A pinion shaft's bearing (10 × 26 × 8 mm, carrying 1.5 kN) needs a mount that lets a fitter tension the chain from outside the case by shifting the shaft at least 0.6 mm either way, then locks it. The case wall is 6 mm thick aluminium with a 31 mm through bore, whose centre lies 1 mm to the side of the shaft's middle position, square to the chain's line; two M3 threads stand 19 mm from the bore's centre, one each way along that line. The bearing's inner face is flush with the inside of the wall. Ten a year.

Turning the mount in its round bore moves the shaft without a slide or a tension screw. The bearing seat is 1 mm off the spigot's centre, so 45° either way gives 1 × sin 45° = 0.7 mm.

It is turned from 7075-T6 with a stub to hold it by, then bored off centre on the mill. The spigot is 30.96 mm, a close sliding fit. On its thin side 1.5 mm of wall remains round the bearing, and the case's bore backs it.

An 8 mm bearing is deeper than the 6 mm wall, so the seat runs 2 mm into the flange. That sets the flange at 3.5 mm, with a 0.5 mm relief that keeps the inner ring from rubbing. Two curved slots, 3.4 mm wide, let the M3 screws stay in place while the mount turns. Two 3 mm holes take a pin spanner.

CAD program (CadQuery, mm):

```python
"""Large eccentric."""

import math
import cadquery as cq

PRESS = 0.02
SLIP = 0.04
LEAD = 0.4
CLEAR = {2: 2.2, 2.5: 2.9, 3: 3.4, 4: 4.5, 6: 6.6}
PINION_BEARING = (10, 26, 8)
THROW = 1
SPIGOT_LENGTH = 6
ECCENTRIC_SWING = 45
SPANNER_HOLE = 3
RING_RELIEF = 0.5
SPIGOT, FLANGE, THICK, SCREWS, RELIEF = 31, 46, 3.5, 19, 22


def lathe(profile, at=(0, 0)):
    """Revolves (radius, z) points about an upright axis."""
    return (
        cq.Workplane("XZ")
        .polyline(profile)
        .close()
        .revolve(360, (0, 0, 0), (0, 1, 0))
        .translate((*at, 0))
    )


def polar(radius, angle):
    return (radius * math.cos(math.radians(angle)), radius * math.sin(math.radians(angle)))


def eccentric_slot(middle):
    start, end = middle - ECCENTRIC_SWING, middle + ECCENTRIC_SWING
    inner, outer = SCREWS - CLEAR[3] / 2, SCREWS + CLEAR[3] / 2
    return (
        cq.Workplane("XY")
        .moveTo(*polar(outer, start))
        .threePointArc(polar(outer, middle), polar(outer, end))
        .tangentArcPoint(polar(inner, end), relative=False)
        .threePointArc(polar(inner, middle), polar(inner, start))
        .tangentArcPoint(polar(outer, start), relative=False)
        .close()
        .extrude(THICK)
    )


spigot = (SPIGOT - SLIP) / 2
flange = FLANGE / 2
mount = lathe([
    (0, -SPIGOT_LENGTH),
    (spigot - LEAD, -SPIGOT_LENGTH),
    (spigot, -SPIGOT_LENGTH + LEAD),
    (spigot, 0),
    (flange, 0),
    (flange, THICK - LEAD),
    (flange - LEAD, THICK),
    (0, THICK),
])

# Bearing seat with a lead-in chamfer
floor = PINION_BEARING[2] - SPIGOT_LENGTH
r = (PINION_BEARING[1] - PRESS / 2) / 2
seat = lathe(
    [
        (0, -SPIGOT_LENGTH),
        (r + LEAD, -SPIGOT_LENGTH),
        (r, -SPIGOT_LENGTH + LEAD),
        (r, floor),
        (0, floor),
    ],
    (THROW, 0),
)
relief = cq.Workplane("XY", origin=(THROW, 0, floor)).circle(RELIEF / 2).extrude(RING_RELIEF)
spanner_holes = (
    cq.Workplane("XY")
    .pushPoints([(-SCREWS, 0), (SCREWS, 0)])
    .circle(SPANNER_HOLE / 2)
    .extrude(THICK)
)

mount = mount.cut(seat).cut(relief).cut(spanner_holes)
for middle in (90, 270):
    mount = mount.cut(eccentric_slot(middle))

result = mount
```
